- Stations run rearward from the rear end face of the motor's housing; the shaft axis is the centre.
- The part closes the housing, fixes the rotor's rear bearing and carries an encoder under a sealed cover.
- Housing: 123 H7 register, 8 mm deep; M5 threads (x to the right seen from behind, y up) at (-35, 58), (-58, -35), (35, -58) and (58, 35) mm. Its outside is 130 mm across, with flats 84 mm wide; between them the corners are cut back to 64 mm from the centre, clear of four M8 mounting bolts on a 145 mm circle.
- Bearing: 47 mm outside, 14 mm wide, from -11 to 3 mm. Its inner ring is 28.6 mm across, with a circlip behind that sweeps a 14 mm radius. A plate with three M4 threads on a 58 mm circle clamps the outer ring from the front.
- The shaft's 20 mm journal ends at 6 mm, and its 9 mm stub passes on to the rear. The encoder's foot plane is at 11 mm, with two M3 screws on a 60 mm circle.
- Cover: four M4 screws on a 93 mm circle, at 45 degrees. Its gasket reaches 42 mm from the centre, 52 mm at the ears round the screws, and at the top runs round a tower 46 mm wide that ends 56 mm above the axis.
- Loads: 290 N across, 465 N rearward.
- IP65, about 100 C. Yearly need: 20,000.

The encoder's foot sets the back at 11 mm, but the bearing reaches 11 mm into the housing. A die casting in A380 joins the two levels with a hub and a 4 mm web, stiffened by six ribs.

The hub leaves 4 mm of wall round the 47 mm seat. It stops 0.3 mm short of the bearing's front face, so the clamp plate presses on the outer ring and not on the hub. The seat's floor at 3 mm takes the rearward thrust. Behind it, a 37 mm relief keeps the inner ring and circlip free.

The 122.96 mm spigot and the bearing seat are both turned, because they set the rotor's centre. An O-ring in the spigot seals the housing. The M4 clamp screws run right through, but their heads lie under the cover. The cover and encoder threads are blind, in cast bosses. The M5 heads sit in 5.5 mm counterbores.

The part in CadQuery (millimetres):

```python
"""Rear shield, built along z from the housing's rear end face, with z to the rear and y up.

Sizes that end in _AT are measured from the motor's mounting face, 154 mm further forward.
"""

import math
import cadquery as cq

FRAME = 130
FLANGE_T = 14
STOCK = 0.5
DRAFT, CORE_DRAFT = 1.5, 3
WEB = 4
RIB_W = 3.5
HOLLOW_DRAFT = 2.2
RIM = 62.3  # inner edge of the shields' cored rims
SIDE_CORE_OUT = [(RIM, 14, 1.2), (RIM, 28.5, 1.2), (56.5, 28.5, 1.2)]
REAR_CORE_OUTS = [SIDE_CORE_OUT, [(RIM, -14, 1.2), (56.5, -28.5, 10), (50, -39.5, 1.2), (RIM, -39.5, 2)]]
LEAD_IN = 0.5
HOUSING_L = 140
FLAT_W, BARREL_R, EDGE_R = 84, 64.5, 2.5
TIE_SCREWS = [(-35, 58), (-58, -35), (35, -58), (58, 35)]
TIE_COUNTERBORE = 10
REAR_SINK = 5.5
REGISTER_D = 123
SPIGOT_D, SPIGOT_L, SPIGOT_BORE = REGISTER_D - 0.04, 7, 116
RING_GROOVE_D = 119.8
RING_GROOVE_W = 2.65
RING_FROM_FACE = 3.5
REAR_AT, REAR_T = FLANGE_T + HOUSING_L, 11
EAR_CIRCLE = 93
EAR_THREAD = 8.5
EAR_DRILL = 10
REAR_BEARING, REAR_BEARING_AT = (20, 47, 14, 28.6), 143  # 6204-2RS C3
REAR_HUB_D, REAR_RELIEF_D, REAR_BORE, RETAINER_NIP = 55, 37, 14, 0.3
RETAINER_CIRCLE = 58
RETAINER_SPOT_D, RETAINER_SINK = 8, 1
CIRCLIP_AT = REAR_BEARING_AT + REAR_BEARING[2]
ENCODER_BOSS_H = 8.5
ENCODER_CIRCLE = 60
M3_THREAD, M3_DRILL = 6.5, 7.5
PITCH = {3: 0.5, 4: 0.7, 5: 0.8, 6: 1.0}
CLEAR = {3: 3.4, 4: 4.5, 5: 5.5}


def polar(radius, angle):
    return radius * math.cos(math.radians(angle)), radius * math.sin(math.radians(angle))


def ring_of(diameter, count, start=0):
    return [polar(diameter / 2, start + 360 * k / count) for k in range(count)]


def lean(height, angle):
    return height * math.tan(math.radians(angle))


EARS = ring_of(EAR_CIRCLE, 4, 45)
RETAINER_SCREWS = ring_of(RETAINER_CIRCLE, 3, 90)
ENCODER_SCREWS = ring_of(ENCODER_CIRCLE, 2)
REAR_HUB_FACE = REAR_BEARING_AT + RETAINER_NIP - REAR_AT
REAR_SEAT_FLOOR = CIRCLIP_AT - REAR_AT


def outline(points):
    """A closed outline through points (u, v); a third number rounds that corner."""
    sketch = cq.Sketch().polygon([p[:2] for p in [*points, points[0]]])
    for u, v, radius in (p for p in points if len(p) > 2):
        sketch = sketch.vertices(cq.selectors.NearestToPointSelector((u, v, 0))).fillet(radius).reset()
    return sketch


def turned(points):
    """An outline of (radius, z) points, revolved about z."""
    return cq.Workplane("XZ").placeSketch(outline(points)).revolve(360, (0, 0, 0), (0, 1, 0))


def placed(shape, points, z):
    """Copies of a shape at points (x, y) on the level z."""
    return cq.Workplane("XY", origin=(0, 0, z)).pushPoints(points).eachpoint(lambda loc: shape.moved(loc), True)


def cones(low, high, height, points, z):
    """Upright cones that stand on the level z, with their radii at the low and the high end."""
    return placed(cq.Solid.makeCone(low, high, height), points, z)


def corners(room, mouth):
    """The edges of a cored room, except those at its mouth and the seams of its round walls."""
    walls = [wall.Edges() for wall in room.faces().vals()]

    def is_corner(edge):
        return abs(edge.Center().z - mouth) > 0.01 and sum(any(edge.isSame(e) for e in rim) for rim in walls) == 2

    return room.edges().filter(is_corner)


def tapped_hole(size, thread, drilled):
    """The room of a blind tapped hole that runs from the origin toward -z."""
    core = (size - PITCH[size]) / 2
    return turned([(0, 0), (0, -drilled - lean(core, 31)), (core, -drilled), (core, -thread), (size / 2, -thread), (size / 2, 0)]).val()


def core_outs(outlines, face, depth):
    """The pockets that thin each side of a shield's rim, sunk from a face toward -z."""
    pockets = cq.Workplane("XY")
    for points in outlines:
        pocket = cq.Workplane("XY", origin=(0, 0, face)).placeSketch(outline(points)).extrude(-depth, taper=CORE_DRAFT)
        for k in range(4):
            pockets = pockets.add(pocket.rotate((0, 0, 0), (0, 0, 1), 90 * k))
    return pockets


def spigot_profile(face, way):
    """A shield's spigot with its O-ring groove, from the joint face to its end."""
    r, groove = SPIGOT_D / 2, RING_GROOVE_D / 2
    near, far = RING_FROM_FACE - RING_GROOVE_W / 2, RING_FROM_FACE + RING_GROOVE_W / 2
    steps = [(r, 0), (r, near), (groove, near), (groove, far), (r, far), (r, SPIGOT_L - LEAD_IN), (r - LEAD_IN, SPIGOT_L), (SPIGOT_BORE / 2 - 1, SPIGOT_L)]
    return [(radius, face + way * z) for radius, z in steps]


def frame_points():
    """The body's section: four flats, and a relief at each corner for the mounting bolts."""
    half, flat = FRAME / 2, FLAT_W / 2
    barrel = math.sqrt(BARREL_R ** 2 - flat ** 2)
    face = [(barrel, -flat), (half, -flat), (half, flat), (barrel, flat)]
    return [(u * c - v * s, u * s + v * c, EDGE_R) for c, s in ((1, 0), (0, 1), (-1, 0), (0, -1)) for u, v in face]


def cast_rear_shield():
    back, floor, hub_end, spigot_end = REAR_T + STOCK, REAR_T - WEB, REAR_HUB_FACE - STOCK, -SPIGOT_L - STOCK
    spigot, seat = SPIGOT_D / 2 + STOCK, REAR_BEARING[1] / 2 - 0.3
    casting = (
        cq.Workplane("XY", origin=(0, 0, -STOCK))
        .placeSketch(outline(frame_points()))
        .extrude(back + STOCK, taper=DRAFT)
        .faces(">Z").edges().fillet(2)
    )
    # Spigot and bearing hub
    casting = casting.union(turned([(0, hub_end), (REAR_HUB_D / 2 + 2, hub_end), (REAR_HUB_D / 2 + 2, spigot_end), (spigot, spigot_end), (spigot + 0.3, 0), (0, 0)]))
    # Hollow with six ribs, and bosses for the screws of cover, retainer and encoder
    taper = lean(floor - hub_end, HOLLOW_DRAFT)
    ribs = (
        cq.Workplane("YX", origin=(0, 0, floor))
        .polarArray((REAR_HUB_D + SPIGOT_BORE) / 4, 0, 360, 6)
        .rect((SPIGOT_BORE - REAR_HUB_D) / 2 + 3, RIB_W)
        .extrude(floor, taper=CORE_DRAFT + 1)
    )
    hollow = (
        turned([(REAR_HUB_D / 2, hub_end), (SPIGOT_BORE / 2, hub_end), (SPIGOT_BORE / 2 - taper, floor), (REAR_HUB_D / 2 + taper, floor)])
        .cut(ribs)
        .cut(cones(4, 4.5, EAR_DRILL, EARS, floor - EAR_DRILL))
        .cut(cones(4, 4.8, floor - hub_end, RETAINER_SCREWS, hub_end))
        .cut(cones(3.2, 3.6, ENCODER_BOSS_H, ENCODER_SCREWS, floor - ENCODER_BOSS_H))
    )
    casting = casting.cut(corners(hollow, hub_end).fillet(0.8))
    # Cored bearing seat, with a relief for the inner ring and its circlip
    relief = REAR_RELIEF_D / 2
    casting = casting.cut(turned([(0, hub_end), (seat, hub_end), (seat - 0.7, REAR_SEAT_FLOOR - STOCK), (relief, REAR_SEAT_FLOOR - STOCK), (relief - 0.4, floor, 1), (REAR_BORE / 2, floor),
                                  (REAR_BORE / 2 - 0.5, back), (0, back)]))
    # Core-outs and cored screw holes in the back
    tie_l = back + STOCK - REAR_SINK
    return (
        casting
        .cut(core_outs(REAR_CORE_OUTS, back, back - WEB))
        .cut(cones(CLEAR[4] / 2 - 0.8, CLEAR[4] / 2 - 0.3, REAR_T - 1, RETAINER_SCREWS, back - (REAR_T - 1)))
        .cut(cones(TIE_COUNTERBORE / 2 - 0.7, TIE_COUNTERBORE / 2 - 0.3, REAR_SINK, TIE_SCREWS, back - REAR_SINK))
        .cut(cones(CLEAR[5] / 2 - 0.7, CLEAR[5] / 2 - 0.3, tie_l, TIE_SCREWS, back - REAR_SINK - tie_l))
    )


seat = REAR_BEARING[1] / 2
spigot = spigot_profile(0, -1)
cover_hole, encoder_hole = tapped_hole(4, EAR_THREAD, EAR_DRILL), tapped_hole(3, M3_THREAD, M3_DRILL)
# Turned: spigot, joint face, bearing seat and back
shield = cast_rear_shield().intersect(
    turned([(FRAME, 0), *spigot, (spigot[-1][0], REAR_HUB_FACE), (seat + LEAD_IN, REAR_HUB_FACE), (seat, REAR_HUB_FACE + LEAD_IN), (seat, REAR_SEAT_FLOOR), (0, REAR_SEAT_FLOOR),
            (0, REAR_T), (FRAME, REAR_T)])
)
shield = (
    shield.copyWorkplane(cq.Workplane("XY", origin=(0, 0, REAR_T)))
    .pushPoints(TIE_SCREWS).cboreHole(CLEAR[5], TIE_COUNTERBORE, REAR_SINK)
    .pushPoints(RETAINER_SCREWS).cboreHole(CLEAR[4], RETAINER_SPOT_D, RETAINER_SINK)
    .cut(placed(cover_hole, EARS, REAR_T))
    .cut(placed(encoder_hole, ENCODER_SCREWS, REAR_T))
)

result = shield
```
